Behind a motor's twelve coils lies a ring-shaped circuit board that connects them. This part carries the board and brings 24 stiff wire ends to its holes in one go. It rests on the coils' insulators, whose outer cheeks leave gaps about 6 mm wide at 53 mm radius, midway between the teeth. Seen from behind, teeth stand every 30°, the first at 5° from horizontal. Each sends up two 1.46 mm wires: one 33.5 mm out and 5.5 mm clockwise of its centre line, the other 50 mm out and 8.5 mm anticlockwise. The board is 1.6 mm thick, 112 mm across with a 59 mm hole, and has two 3.1 mm holes on an 86 mm circle at 210° and 330°. Three lead joints, 6.3 mm apart in a row 41 mm above the axis, bulge below it. The place reaches some 130 °C; 10,000 are needed a year.

Threading 24 wires at once works only if each finds its own way, so every wire has a funnel, 4.4 mm wide on the coil side and 1.6 mm at the board. A ring 2.4 mm thick gives the funnels their length and holds the board's solder joints off the coils. It has the board's own 112 and 59 mm diameters.

Three keys, 5.6 mm wide and 5 mm long, drop between the insulators' cheeks and set the ring's angle. Two 3 mm pegs, 4.5 mm high, pass through the board and hold it to the same angle. A pocket 1.4 mm deep makes room for the three lead joints and leaves 1 mm of plastic under them.

The ring is injection moulded in PPS with 40% glass, which bears the heat. The mould parts at the board's face, and the keys have draft.

The part in build123d (millimetres):

```python
"""Wire guide. Lies on the insulators, keyed between their cheeks. It funnels the coil ends to the board, locates the board, and keeps its joints off the coils."""

import math
from build123d import *

CORE_DRAFT = 3
SLOTS = 12
STATOR_TURN = 5  # lets the phase leads pass midway between two coil ends
WIRE_PITCH = 1.5
WIRE_FIRST = (33.5, 5.5)  # along and across the tooth
LAYER_ENDS = (0, 11, 2, 11)  # places along the tooth at which the three layers start and turn
GUIDE_T = 2.4
FUNNEL = (4.4, 1.6)  # mouth and throat, for each coil end
KEY_R, KEY_W, KEY_T, KEY_H = 53.7, 5.6, 1.6, 5  # between the insulators' cheeks
JOINT_ROOM = (5, 1.4)  # width and depth, under the leads' solder joints
BOARD_PEG_PCD = 86
BOARD_PEG_D = 3
BOARD_PEG_H = 4.5
LINK_BOARD_D = 112
LINK_BOARD_HOLE = 59
LEAD_PITCH = 6.3
LEAD_Y = 41
UP = (Align.CENTER, Align.CENTER, Align.MIN)


def polar(radius, degrees):
    return radius * math.cos(math.radians(degrees)), radius * math.sin(math.radians(degrees))


def around(diameter, count, first):
    return [polar(diameter / 2, first + 360 * k / count) for k in range(count)]


def at_height(points, z):
    return [(x, y, z) for x, y in points]


TEETH = [STATOR_TURN + 360 * k / SLOTS for k in range(SLOTS)]
BOARD_PEGS = around(BOARD_PEG_PCD, 3, 90)[1:]


def coil_wires():
    """The places (along, across the tooth) of the coil's straight wires, in the order of winding."""
    places = []
    for layer, (first, last) in enumerate(zip(LAYER_ENDS, LAYER_ENDS[1:])):
        step = 1 if last > first else -1
        across = WIRE_FIRST[1] + layer * WIRE_PITCH
        row = [(WIRE_FIRST[0] + k * WIRE_PITCH, side * across) for k in range(first, last + step, step) for side in (-1, 1)]
        places += row[layer > 0:len(row) - (layer < len(LAYER_ENDS) - 2)]
    return places


def coil_tails(tooth):
    """Where a coil's start and finish pass the wire guide and the connection board."""
    return [tuple(Vector(*coil_wires()[k]).rotate(Axis.Z, TEETH[tooth]))[:2] for k in (0, -1)]


COIL_TAILS = [tail for tooth in range(SLOTS) for tail in coil_tails(tooth)]

with BuildPart() as guide:
    Cylinder(LINK_BOARD_D / 2, GUIDE_T, align=UP)
    Hole(LINK_BOARD_HOLE / 2)
    with Locations(*COIL_TAILS):
        Cone(FUNNEL[0] / 2, FUNNEL[1] / 2, GUIDE_T, align=UP, mode=Mode.SUBTRACT)
    with BuildSketch():
        with PolarLocations(KEY_R, 3, STATOR_TURN + 180 / SLOTS):
            Rectangle(KEY_T, KEY_W)
    extrude(amount=-KEY_H, taper=CORE_DRAFT)
    with Locations(*at_height(BOARD_PEGS, GUIDE_T)):
        Cone(BOARD_PEG_D / 2, BOARD_PEG_D / 2 - 0.1, BOARD_PEG_H, align=UP)
    chamfer(guide.edges().group_by(Axis.Z)[-1], 0.6)
    with BuildSketch(Plane.XY.offset(GUIDE_T)):
        with Locations((0, LEAD_Y)):
            SlotCenterToCenter(2 * LEAD_PITCH, JOINT_ROOM[0])
    extrude(amount=-JOINT_ROOM[1], taper=CORE_DRAFT, mode=Mode.SUBTRACT)

result = guide.part
```
